- Job: anchors one end of a vehicle's nose winch under a sloping 4 mm steel front plate.
- Datum: the plate's underside, midway between two M10 bolts that stand 44 mm up-slope and 44 mm down-slope of it.
- The bolts reach 10.4 mm below the underside.
- A 4 mm steel side wall meets the plate; its inner face is 20 mm outboard.
- Room: an M6 nut, 11 mm across flats, sits 71 mm up-slope and another 98 mm down-slope. A hatch opening starts 54 mm inboard.
- Load: the rope's 13 kN pulls down-slope, 79 mm above the plate, and may come wholly on this end. The upper bolt then pulls with about 7 kN.
- Wet, and out of a spanner's reach once the vehicle is closed.
- 60 a year.

Nobody can hold a nut here, so the part has to be the thread, and it has to bring 7 kN into thin sheet. Two loose nuts would pull on small spots of the 4 mm plate. One bar joins both bolts and can be welded to plate and side wall alike.

It is 10 mm S235, laser cut, with two tapped M10 holes 88 mm apart. Ten millimetres uses nearly all of the bolts' reach. Counting half of the thread's cylinder, 0.5 x 3.14 x 10 x 10 = 157 mm2, the upper bolt shears it with 45 MPa.

The bar is 114 mm long, which leaves 13 mm beyond each hole's centre and stays clear of both nuts. It is 32 mm wide. The holes lie off its middle, 20 mm from the outer edge, so that this edge meets the side wall for welding. S235 welds readily to both sheets, and paint protects it.

The model, in build123d:

```python
"""Winch bar. Tapped for the winch's bolts, in the corner between front plate and side wall.

z = 0 is the plate's underside and Y points outboard from the vehicle's middle plane, so the brief's datum is at (0, 236, 0).
"""

from build123d import *

HULL_Y = 260  # half width
PLATE_T = 4
HATCH_SCREW_PITCH = 118
WINCH_BOLT_U, WINCH_BOLT_Y = (71, 159), 2 * HATCH_SCREW_PITCH
WINCH_BAR_U, WINCH_BAR_Y, WINCH_BAR_T = (58, 172), (224, HULL_Y - PLATE_T), 10
HERE = Location()
CUT = Mode.SUBTRACT


def grid(xs, ys, z=0):
    return [Pos(x, y, z) for x in xs for y in ys]


def within(frames, *spots):
    return [frame * spot for frame in frames for spot in spots]


def outline(*corners):
    """A flat face through (x, y) corners; a third number rounds that corner."""
    face = Face(Wire.make_polygon([c[:2] for c in corners]))
    for x, y, radius in (c for c in corners if len(c) == 3):
        face = face.fillet_2d(radius, [face.vertices().sort_by_distance((x, y, 0))[0]])
    return face if face.normal_at().Z > 0 else -face


def boss(diameter, z0, z1, *places, mode=Mode.ADD):
    with Locations(*within(places or [HERE], Pos(0, 0, (z0 + z1) / 2))):
        Cylinder(diameter / 2, abs(z1 - z0), mode=mode)


def holes(diameter, depth, *places):
    """Holes that go into the work from each place, against its z axis."""
    boss(diameter, -depth, 0, *places, mode=CUT)


def panel(xs, ys, radius=0):
    return outline(*[(xs[i], ys[j], radius)[:3 if radius else 2] for i, j in ((0, 0), (1, 0), (1, 1), (0, 1))])


middle = sum(WINCH_BAR_U) / 2
with BuildPart() as bar:
    extrude(panel([u - middle for u in WINCH_BAR_U], WINCH_BAR_Y), -WINCH_BAR_T)
    holes(10, WINCH_BAR_T, *grid([u - middle for u in WINCH_BOLT_U], [WINCH_BOLT_Y]))

result = bar.part
```
